This part holds the root of a drone's rotor arm between two level 2 mm frame plates, 38 mm apart, and must let a damaged arm be changed with a hex key from above; 400 are needed a year. The arm is an aluminium tube, 25 mm outside and 1 mm thick, that rises outward at 5 degrees; its axis meets the part's outer face, our datum, 18 mm above the lower plate, and the tube reaches 28 mm in, with wires leaving its inner end. In its top the tube has an open-ended slot 4.05 mm wide, whose round end is centred 21 mm in, and a 3.4 mm hole 6.9 mm in; the rotors lift with up to 45 N, 296 mm outside the datum, and both plates may be drilled to suit.

The lift bends the joint with 45 × 0.296 = 13.3 N m, so I want metal round the full 28 mm of tube. I mill a block of 6061-T6, 38 mm wide, with level top and bottom and an outer face square to the tube.

The bore is 25.05 mm and runs right through, which lets the wires out. A 2 mm slit opens one side. Two M3 screws from above pass through the upper jaw into threads in the lower one and close the bore on the tube, so the arm is gripped without play and still comes out.

A reamed hole in the top takes a 4 mm dowel, which enters the tube's slot and sets its angle. An M3 thread beside it takes a screw that enters the round hole and keeps the arm in if the clamp is loose. Two more threads in the top and two in the bottom hold the plates. The bore's mouth has a 0.5 mm chamfer to start the tube.

CAD program (FreeCAD, mm):

```python
"""Arm socket. A slit clamp; x runs along the bore."""

import math
import FreeCAD as App
import Part
from FreeCAD import Vector

M3_CLEAR = 3.4
PRESS = 0.02
TAP_DEPTH = 8
DECK_Z = -6
FLANGE_Z = -44
ROOT = (53, 75, -26)
DIHEDRAL = 5
SOCKET_L, SOCKET_W, SOCKET_BORE, SLIT = 28, 38, 25.05, 2
CLAMP_SCREWS, DECK_SCREWS, FLANGE_SCREWS = [(x, 15.5) for x in (-6, -22)], [(x, -15.5) for x in (-6, -22)], [(-14, y) for y in (-15.5, 15.5)]
SOCKET_PIN = -8
KEY_X = -22
KEY = (4, 12)

TO_X = App.Rotation(Vector(1, 1, 1), 120)  # z to x, with the cylinder's seam towards the slit
LEVEL = App.Rotation(Vector(0, 1, 0), DIHEDRAL)


def post(d, z0, z1, at):
    """Round holes from z0 to z1."""
    axis = LEVEL.multVec(Vector(0, 0, 1))
    return [Part.makeCylinder(d / 2, z1 - z0, LEVEL.multVec(Vector(x, y, z0)), axis) for x, y in at]


SOCKET_Z = (FLANGE_Z - ROOT[2], DECK_Z - ROOT[2])
CLAMP_TAP = 30


def socket_side():
    """The socket's outline from the side, about its bore: it lies level, but its outer face is square to the arm."""
    lean = math.tan(math.radians(DIHEDRAL))
    corners = [(-SOCKET_L, SOCKET_Z[0]), *((-lean * z, z) for z in SOCKET_Z), (-SOCKET_L, SOCKET_Z[1])]
    return [LEVEL.multVec(Vector(x, SOCKET_W / 2, z)) for x, z in corners]


low, high = SOCKET_Z
side = socket_side()
socket = Part.Face(Part.makePolygon(side + side[:1])).extrude(Vector(0, -SOCKET_W, 0))

bore = Part.makeCylinder(SOCKET_BORE / 2, 2 * SOCKET_L)
bore.Placement = App.Placement(Vector(-2 * SOCKET_L, 0, 0), TO_X)
socket = socket.cut(bore)
rims = [e for e in socket.Edges if isinstance(e.Curve, Part.Circle)]
socket = socket.makeChamfer(0.5, [max(rims, key=lambda e: e.CenterOfMass.x)])

socket = socket.cut(Part.makeBox(2 * SOCKET_L + 1, SOCKET_W, SLIT, Vector(-2 * SOCKET_L, 0, -SLIT / 2)))

holes = post(KEY[0] - PRESS, 0, high, [(KEY_X, 0)])
holes += post(3, 0, high, [(SOCKET_PIN, 0)])
holes += post(3, high - CLAMP_TAP, high, CLAMP_SCREWS)
for x, y in CLAMP_SCREWS:
    holes += post(M3_CLEAR, x * math.tan(math.radians(DIHEDRAL)), high, [(x, y)])
holes += post(3, high - TAP_DEPTH, high, DECK_SCREWS)
holes += post(3, low, low + TAP_DEPTH, FLANGE_SCREWS)
for hole in holes:
    socket = socket.cut(hole)

result = socket
Part.show(result)
```
